Joins a small motor to a stack of ring gears and closes the greased gear space.

- Datum: the end of the last ring's spigot; plus is toward the motor.
- Ring: 42 mm outside, spigot 39.97 mm across and 1.5 mm high.
- Four M3 screws come through the rings on a 35 mm circle, at 0, 90, 180 and 270 degrees, and end at 5.5. They clamp the whole gearbox.
- Two 3 mm dowels on the same circle, at 22.5 and 202.5 degrees, end at 4.5.
- Motor face at 6.5: pilot 22 mm across, 2 mm high, and four tapped M3 holes on a 29 mm circle at 45 degrees.
- A 6.3 mm pinion on a 5 mm shaft passes through the middle.
- A steel washer, 12.8 to 26.4 mm across, rests against this part at 0.
- Motor torque 0.21 N m. 20,000 a year.

The gearbox screws end here, so this part is their nut. Wrought 6061-T6 gives sound M3 threads, with 5.5 mm engaged, and weighs about 20 g. A disc this simple is turned from bar, and its screw and dowel holes are made from the gear side.

The recess is 40 mm across and 1.4 mm deep. That is 0.1 mm less than the spigot, so the clamping force lands on the recess floor. The motor's pilot gets 2.2 mm of depth, so the motor seats on its face and not on the pilot's end.

The motor's holes are tapped, so its screws enter from the gear side. Their 6 mm counterbores are 3.5 mm deep. The 3 mm heads lie below the surface, clear of the washer, with 3 mm of metal under them.

The middle hole is 11 mm. It passes the pinion and still supports the washer right to its inner edge. The dowel holes are 3.1 mm, for a slip fit.

The model, in build123d:

```python
"""Motor flange."""

from typing import NamedTuple
from build123d import *

BODY_D = 42
EDGE = 0.2  # broken edges
LEAD_IN = 0.3  # chamfers that guide one piece into another
FLANGE_L = 30.5
SCREW_R = 17.5  # screws and dowels; leaves 1.35 of steel between the rings' teeth and the rings' 3.2 mm screw holes
SCREW_THREAD = 3
SCREW_HOLE_D = 3.2
DOWEL_HOLE_D = 3.1
DOWEL_TURN = 22.5
SPIGOT_D, SPIGOT_H, RECESS_DEPTH = 40, 1.5, 1.4
RING_L = 13.5
MODULE = 0.6
RING_TEETH = 46
END_PLAY = 0.1
PIN_HOLE_UNDER = {"m6": 0.01, "h6": 0.03}
RING_AT = FLANGE_L + SPIGOT_H


class Stage(NamedTuple):
    sun: int
    sun_shift: float
    sun_d: float
    stub_d: float  # the sun's teeth are turned down to this where they enter the carrier behind
    planet: int
    planet_shift: float
    pin_r: float
    pin_d: float  # as thin as the load allows: the planets' friction grows with it
    pin_l: float
    face: float  # how far the pins stand out of their carrier
    carrier_t: float
    at: float  # station of the carrier's rear face; wherever they float, the planets stay within their own ring
    pin_fit: str = "m6"

    @property
    def ratio(self):
        return 1 + RING_TEETH / self.sun

    @property
    def pin_hole_d(self):
        return self.pin_d - PIN_HOLE_UNDER[self.pin_fit]

    @property
    def planet_d(self):
        return MODULE * (self.planet + 2 + 2 * self.planet_shift)

    @property
    def planet_w(self):
        return self.face - 2 * END_PLAY

    @property
    def sun_turn(self):
        """A planet with an even number of teeth has one in the ring and one in the sun."""
        return 0 if self.planet % 2 else 180 / self.sun


STAGE_3 = Stage(14, 0, 9.6, 8.9, 16, 0, 9, 4, 16, 9, 7, 32.5, "h6")
STAGE_2 = Stage(11, 0.38, 8.2, 7.5, 17, 0.08, 8.65, 3.5, 16, 10.5, 5.5, 47.5)
STAGE_1 = Stage(8, 0.45, 6.3, 0, 19, -0.23, 8.23, 2.5, 12, 7.5, 6, 64.5)
STAGES = (STAGE_1, STAGE_2, STAGE_3)
MOTOR_FLANGE_AT = RING_AT + len(STAGES) * RING_L
MOTOR_AT = 79
PILOT_D, PILOT_H, PINION_HOLE_D = 22, 2, 11
MOTOR_SCREW_R = 14.5
MOTOR_SCREW_TURN = 45
MOTOR_SCREW_SINK = 3.5
MOTOR_SCREW_SINK_D = 6
MOTOR_FLANGE_L = MOTOR_AT - MOTOR_FLANGE_AT


def contour(way, *rows):
    """Points (diameter, z) along turned steps (d, from, to, first chamfer, last chamfer); way is -1 outside and 1 in a bore."""
    points = []
    for d, z0, z1, first, last in ((*row, 0, 0)[:5] for row in rows):
        points += [(d + 2 * way * first, z0), (d, z0 + first)] if first else [(d, z0)]
        points += [(d, z1 - last), (d + 2 * way * last, z1)] if last else [(d, z1)]
    return points


def outside(*rows):
    return contour(-1, *rows)


def bore(*rows):
    return contour(1, *rows)


def section(skin, hollow=None):
    """Half of a turned piece, between its outer contour and its bore."""
    hollow = hollow or [(0, skin[0][1]), (0, skin[-1][1])]
    with BuildSketch(Plane.XZ) as half:
        with BuildLine():
            Polyline([(d / 2, z) for d, z in skin + hollow[::-1]], close=True)
        make_face()
    return half.sketch


RECESS = bore((SPIGOT_D, -RECESS_DEPTH, 0, LEAD_IN))
MOTOR_FLANGE_SKIN = outside((BODY_D, -RECESS_DEPTH, MOTOR_FLANGE_L, EDGE, 0.5))
PILOT_FLOOR = MOTOR_FLANGE_L - PILOT_H - EDGE
MOTOR_FLANGE_BORE = RECESS + bore((PINION_HOLE_D, 0, PILOT_FLOOR), (PILOT_D, PILOT_FLOOR, MOTOR_FLANGE_L, 0, LEAD_IN))

with BuildPart() as flange:
    revolve(section(MOTOR_FLANGE_SKIN, MOTOR_FLANGE_BORE), Axis.Z)
    with BuildSketch():
        with PolarLocations(SCREW_R, 4):
            Circle(SCREW_THREAD / 2)
        with PolarLocations(SCREW_R, 2, DOWEL_TURN):
            Circle(DOWEL_HOLE_D / 2)
    extrude(amount=MOTOR_FLANGE_L, mode=Mode.SUBTRACT)
    with Locations(Plane.XY.rotated((180, 0, 0))):
        with PolarLocations(MOTOR_SCREW_R, 4, MOTOR_SCREW_TURN):
            CounterBoreHole(SCREW_HOLE_D / 2, MOTOR_SCREW_SINK_D / 2, MOTOR_SCREW_SINK)

result = flange.part
```
